The shaft turns the disc of a hand-worked vacuum butterfly valve. Positions are along x from the bore's centre; z is across the shaft, with the valve shut.

- Outer bearing: 8 mm bore, x −29.5 to −27; its inner face stops outward movement.
- Seal bore: 10 mm, x −26.1 to −20.6, for two 7.1 × 1.8 O-rings.
- Blind bearing: 6 mm bore, x 20.6 to 26.5, floor at 27. End play 0.1 mm; it must not trap gas.
- Disc: 38.5 mm across, its back at z −3. Two M3 × 8 screws at x ±10, heads toward +z, must enter it 3.5 mm.
- Hub: face at x −29.8, D-shaped hole 8 mm across and 7.5 mm deep, flat at z +2.
- Load at the open stop: 8 N m bending square to the disc's face at x −28, falling to zero at x 23. Working torque 2 N m.
- High vacuum inboard of the seals, 120 °C.
- Block as little flow as possible.
- 1,000 a year.

Bending settles the material. M3 × 8 screws entering 3.5 mm leave 4.5 mm of shaft, between flats at z −3 and +1.5. At the first screw hole the moment is about 5,200 N mm on an 18.7 mm³ section: 280 MPa. Annealed 304 would yield, so I use 17-4PH H1150, at about 725 MPa.

The shaft is turned from bar and the flats are milled afterwards. Both journals stay fully round, at 7.96 and 5.96 mm. The 9.8 mm lands stand clear of the seal bore. Ring grooves are 7.3 mm in diameter, leaving 1.35 mm for the 1.8 mm cord, which is 25% squeeze.

A collar at x −26.95 and the tip at x 26.95 share the 0.1 mm end play. A 2 mm hole up the tip meets a 1.5 mm cross hole and vents the blind bearing.

The D flat ends at x −29.8, where it stops the hub. The 3.2 mm screw holes let the disc centre itself before tightening.

The model, in build123d:

```python
"""Stem."""

from math import radians, tan
from build123d import *

FLAT = 29.5
BREAK = 0.2
DRILL_POINT = 140
GLAND_D = 10
SOCKET_D = 6
SOCKET_FLOOR = 27
PLATE_T = 2.5
DISC_D = 38.5
DISC_DROP = 3  # from the stem's axis to the disc's face
SCREW_X = -10, 10
SCREW_CLEAR = 3.2  # ISO 273 fine; the disc centres itself within this before it is screwed tight
HUB_GAP = 0.3  # set by the end of the stem's drive flat
DRIVE_D = 8
DRIVE_FLAT = 2
PLAY, END_PLAY = 0.04, 0.1  # end play lies between the outer bearing's inner face and the blind bearing's floor
STEM_D = GLAND_D - 0.2  # its lands stand clear of the bore that the rings seal on
TIP_D, TANG_D = SOCKET_D - PLAY, DRIVE_D - PLAY  # the two journals
TIP_LEAD = 0.7  # clears the end of the reamed length
TANG_L, TANG_FLAT = 7.2, DRIVE_FLAT - PLAY / 2  # D-shaped drive end
PLATE_X, HUB_X, SHOULDER_X = PLATE_T - FLAT, -FLAT - HUB_GAP, 17
TANG_X, COLLAR_X, TIP_X = HUB_X - TANG_L, PLATE_X + END_PLAY / 2, SOCKET_FLOOR - END_PLAY / 2
BED_X = -DISC_D / 2 - 0.3  # end of the flat that carries the disc
STEP_L, STEP_Z = 36, 1.5  # step for the screws' heads and the flow
VENT_D, VENT_DEPTH, CROSS_D, VENT_X = 2, 13, 1.5, 15  # a hole up the tip and one across vent the blind bearing
CENTRE_D, CENTRE_ANGLE = 3, 60  # centre hole in the tip
STEM_GROOVE_D, STEM_GROOVE_W = 7.3, 2.3  # 25% squeeze
STEM_GROOVE_X = -21.9, -25
DOWN = Align.CENTER, Align.CENTER, Align.MAX


def point_length(d):
    return d / 2 / tan(radians(DRILL_POINT / 2))


def blind_hole(d, depth, thread_d=0, thread_depth=0):
    """The room of a drilled hole down from z = 0, with its point, and its thread if it has one."""
    with BuildPart() as hole:
        with BuildSketch(Plane.XZ):
            Polygon((0, 0), (0, -depth - point_length(d)), (d / 2, -depth), (d / 2, 0), align=None)
        revolve()
        if thread_d:
            Cylinder(thread_d / 2, thread_depth, align=DOWN)
    return hole.part


def corners(sketch, *diameters):
    """The corners of a half section that lie on these diameters."""
    return sketch.vertices().filter_by(lambda v: any(abs(2 * v.X - d) < 0.001 for d in diameters))


with BuildPart() as stem:
    with BuildSketch(Plane.ZX) as section:
        Polygon((0, TANG_X), (TANG_D / 2, TANG_X), (TANG_D / 2, COLLAR_X), (STEM_D / 2, COLLAR_X),
                (STEM_D / 2, SHOULDER_X), (TIP_D / 2, SHOULDER_X), (TIP_D / 2, TIP_X), (0, TIP_X), align=None)
        chamfer([corners(section, d).sort_by(Axis.Y)[-1] for d in (TIP_D, STEM_D)], TIP_LEAD)
        chamfer([corners(section, d).sort_by(Axis.Y)[0] for d in (TANG_D, STEM_D)], BREAK)
        with Locations([(STEM_GROOVE_D / 2, x) for x in STEM_GROOVE_X]):
            Rectangle(STEM_D, STEM_GROOVE_W, align=(Align.MIN, Align.CENTER), mode=Mode.SUBTRACT)
        fillet(corners(section, STEM_D).sort_by(Axis.Y)[1:-1], BREAK)
    revolve(axis=Axis.X)
    with BuildSketch(Plane.XZ):
        for start, end, z in (TANG_X, HUB_X, TANG_FLAT), (-STEP_L / 2, STEP_L / 2, STEP_Z):
            with Locations((start, z)):
                Rectangle(end - start, STEM_D, align=Align.MIN)
        with Locations((BED_X, -DISC_DROP)):
            Rectangle(TIP_X - BED_X, STEM_D, align=(Align.MIN, Align.MAX))
    extrude(amount=STEM_D, both=True, mode=Mode.SUBTRACT)
    with Locations([(x, 0) for x in SCREW_X]):
        Hole(SCREW_CLEAR / 2)
    with Locations(Location((TIP_X, 0, 0), (0, 90, 0))):
        add(blind_hole(VENT_D, VENT_DEPTH), mode=Mode.SUBTRACT)
        CounterSinkHole(VENT_D / 2, CENTRE_D / 2, VENT_DEPTH, CENTRE_ANGLE)
    with Locations((VENT_X, 0)):
        Hole(CROSS_D / 2)

result = stem.part
```
